- Flanged rail wheel for a 1.5 t transfer trolley; four each, 80 a year.
- Datum: the axle's shoulder, 430 mm from the track's middle; distances run outwards.
- Rail: 35 mm square bar, from 17.5 to 52.5 mm. The axle's centre is 70 mm above its top. The flange guides on the inner side and needs 4 to 5 mm of play.
- Axle seat: 40 mm diameter, 46 long, with a 12 × 8 × 40 key standing 3 mm proud.
- An end washer, 56 × 8 mm, with a sunk screw in the axle's end, holds the wheel against the shoulder. Neither may stand out beyond the wheel's face.
- Load: 6.7 kN rolling, 13.4 kN standing.
- Speed 10 m/min, dry and dusty.

An axle 70 mm above the rail sets the tread at 140 mm. The tread runs from 13 to 57 mm, so the rail stays under it at both ends of the side play. With about 32 mm in contact, 6.7 kN presses with some 330 MPa, modest for C45.

The flange is 166 mm across, so it reaches 13 mm below the rail's top, and its root at 13 mm would by itself leave 4.5 mm of play. But the edge of a square rail first meets the fillet that joins it to the tread. One of 3 mm would run out to 15.6 mm, and the wheel would begin to climb after 1.9 mm, short of the 4 mm needed. So this fillet is only 0.5 mm, which leaves 4.1 mm; the one on the tread's outer edge is 3 mm.

The outer face is dished 10 mm deep. The hub then ends at 47 mm, 1 mm beyond the axle, so the washer clamps the wheel and not the shaft; with its 8 mm the washer stays 2 mm inside the face.

The wheel is turned from bar and broached for the key. At 80 a year a forging die has no place.

The part in CadQuery (millimetres):

```python
"""Wheel."""

import cadquery as cq

LEAD_IN = 1
KEYWAY_R = 0.5
WHEEL_TREAD_D = 140
WHEEL_FLANGE_D = 166
WHEEL_W = 57
WHEEL_FLANGE_W = 11
WHEEL_ROOT_W = 13
WHEEL_DISH_D = 112
WHEEL_DISH_DEPTH = 10
WHEEL_HUB = WHEEL_W - WHEEL_DISH_DEPTH
WHEEL_BORE = 40
WHEEL_KEY_WIDTH, WHEEL_KEY_HUB_DEPTH = 12, 3.3  # DIN 6885 A


def rims(part, *circles):
    """The round edges at (diameter, z)."""
    return part.edges("%CIRCLE").filter(
        lambda e: any(abs(2 * e.radius() - d) < 0.005 and abs(e.Center().z - z) < 0.005 for d, z in circles)
    )


def keyway(width, hub_depth, bore, length):
    return (
        cq.Workplane("XY")
        .box(bore / 2 + hub_depth, width, 3 * length, centered=(False, True, True))
        .edges("|Z")
        .fillet(KEYWAY_R)
    )


bore, tread, flange, dish = WHEEL_BORE / 2, WHEEL_TREAD_D / 2, WHEEL_FLANGE_D / 2, WHEEL_DISH_D / 2
wheel = (
    cq.Workplane("XZ")
    .polyline([
        (bore, 0),
        (flange, 0),
        (flange, WHEEL_FLANGE_W),
        (tread, WHEEL_ROOT_W),
        (tread, WHEEL_W),
        (dish, WHEEL_W),
        (dish - WHEEL_DISH_DEPTH, WHEEL_HUB),
        (bore, WHEEL_HUB),
    ])
    .close()
    .revolve(360, (0, 0, 0), (0, 1, 0))
)
wheel = rims(wheel, (WHEEL_TREAD_D, WHEEL_ROOT_W)).fillet(0.5)  # small, since it takes from the flange's play on a square rail
wheel = rims(wheel, (WHEEL_TREAD_D, WHEEL_W)).fillet(3)
wheel = rims(wheel, (WHEEL_FLANGE_D, 0), (WHEEL_FLANGE_D, WHEEL_FLANGE_W), (WHEEL_BORE, 0), (WHEEL_BORE, WHEEL_HUB)).chamfer(LEAD_IN)
wheel = wheel.cut(keyway(WHEEL_KEY_WIDTH, WHEEL_KEY_HUB_DEPTH, WHEEL_BORE, WHEEL_W))

result = wheel
```
